- Axle for one planet gear in the first stage of a robot joint's reducer. Three are used in each joint, so 3,000 a year.
- Datum: the front face of a steel carrier disc, 2.4 mm thick, with a 4 mm H7 hole for the pin.
- An aluminium cage plate stands from 8.1 to 9.7 mm, also with a 4 mm H7 hole. It is fitted last, over all three pins.
- Between the two, the planet runs on a ball bearing of 5 mm bore and 5 mm width, with a 0.25 mm shim at each side.
- Nothing may stand out of either outer face: other parts turn close by.
- Peak load 185 N across the middle.
- The pin must not creep along its axis over years of reversing load.

A plain pin would depend on its press fit alone to stay in place. This one has a 5 mm middle and 4 mm ends, so its shoulders shut it in between carrier and cage.

The front end is 4.02 mm and is pressed into the steel disc. The rear end is 3.98 mm and slips into the cage plate, which can thus go over three pins together. The middle is 5.6 mm long in a 5.7 mm space; the 0.1 mm left over lets the cage seat on its own faces and not on the pins. Should the press fit let go, the pin can slide back by that 0.1 mm. A rear end of 1.7 mm, flush when pressed home, would then stand as far out of the cage plate, where nothing may stand out. So the rear end is 1.5 mm long, and the whole pin 9.5 mm. Pressed home, it is flush in front and ends 0.2 mm below the cage plate's outer face; even slid back, it ends 0.1 mm below.

Taken as a beam on a 7.6 mm span, it sees 185 × 7.6 / 4 = 352 N mm, or 29 MPa in the middle. Tempered 42CrMo4 bears that easily and needs no hardening after turning. The bearing's seat and both ends are ground.

The part in CadQuery (millimetres):

```python
"""Input planet pin."""

import cadquery as cq

SEAM = 0.2
PLANET_BEARING = (5, 11, 5)
INPUT_FACE = 5
INPUT_PIN_D = PLANET_BEARING[0]
PIN_END_D = 4  # an input planet's pin is stepped at both ends, and so shut in between carrier and cage
PIN_END_PLAY = 0.1
PIN_END_SUNK = 0.2  # the rear end stops this far below the cage's outer face, and stays below it if the pin slides back by its play
WASHER_T = 0.25
END_PLAY = 0.2
LIGHT_PRESS = 0.02
PIN_PRESSED_D, PIN_SLIPPED_D = PIN_END_D + LIGHT_PRESS, PIN_END_D - 0.02
Z_CARRIER = 19.5
CARRIER_T = 2.4
Z_INPUT_FLOOR = Z_CARRIER + CARRIER_T
Z_CAGE_PLATE = Z_INPUT_FLOOR + INPUT_FACE + 2 * WASHER_T + END_PLAY
CAGE_PLATE_T = 1.6

Z_CAGE_BACK = Z_CAGE_PLATE + CAGE_PLATE_T
Z_PIN_SHOULDER = Z_CAGE_PLATE - PIN_END_PLAY
Z_PIN_END = Z_CAGE_BACK - PIN_END_SUNK

planet_pin = (
    cq.Workplane("XY")
    .circle(PIN_PRESSED_D / 2)
    .extrude(CARRIER_T)
    .faces(">Z")
    .workplane()
    .circle(INPUT_PIN_D / 2)
    .extrude(Z_PIN_SHOULDER - Z_INPUT_FLOOR)
    .faces(">Z")
    .workplane()
    .circle(PIN_SLIPPED_D / 2)
    .extrude(Z_PIN_END - Z_PIN_SHOULDER)
    .faces("<Z or >Z")
    .edges()
    .chamfer(SEAM)
)

result = planet_pin
```
